- Closes the outer face of a robot's wheel hub, and shields a rubber bearing seal 35 mm across from kerbs and stones.
- Datum: the hub's flat seat, flush with that seal.
- A metal ring, pressed into the hub afterwards, holds the cap. Its bore is 60.2 up to 2 mm above the seat, then 56 up to its outer face at 7 mm.
- Nothing may stand proud of the ring, which is the widest point of the robot.
- No load but knocks and scuffs; rain, grit, sun.
- Two per robot, 60 a year.

With the ring to hold it, the cap needs neither screws nor glue: a flange under the ring's step is enough. I turn it from black acetal rod, which takes up little water and is black all through, so a scuff doesn't show as a worn coat would. At 60 a year a mould would not pay.

The flange is 60 across and 2 thick, and fills the space under the step. Above it the boss is 55.7, which leaves 0.15 all round in the ring's bore. Its face ends at 6.5, half a millimetre below the ring, so the metal meets a kerb first. A chamfer of 0.8 breaks the edge. The cap stays solid: hollowing it would add a cut and weaken it against stones.

The model, in CadQuery:

```python
"""Hub cap. z runs out of the hub, whose seat is z = 31."""

import cadquery as cq

RING_BORE = 56
RING_FOOT = 31
RING_TOP = 38
CAP_FLANGE, CAP_STEP = 60, 33

cap = (
    cq.Workplane("XY", origin=(0, 0, RING_FOOT))
    .circle(CAP_FLANGE / 2)
    .extrude(CAP_STEP - RING_FOOT)
    .faces(">Z")
    .workplane()
    .circle(RING_BORE / 2 - 0.15)
    .extrude(RING_TOP - 0.5 - CAP_STEP)
    .faces(">Z")
    .edges()
    .chamfer(0.8)
)

result = cap
```
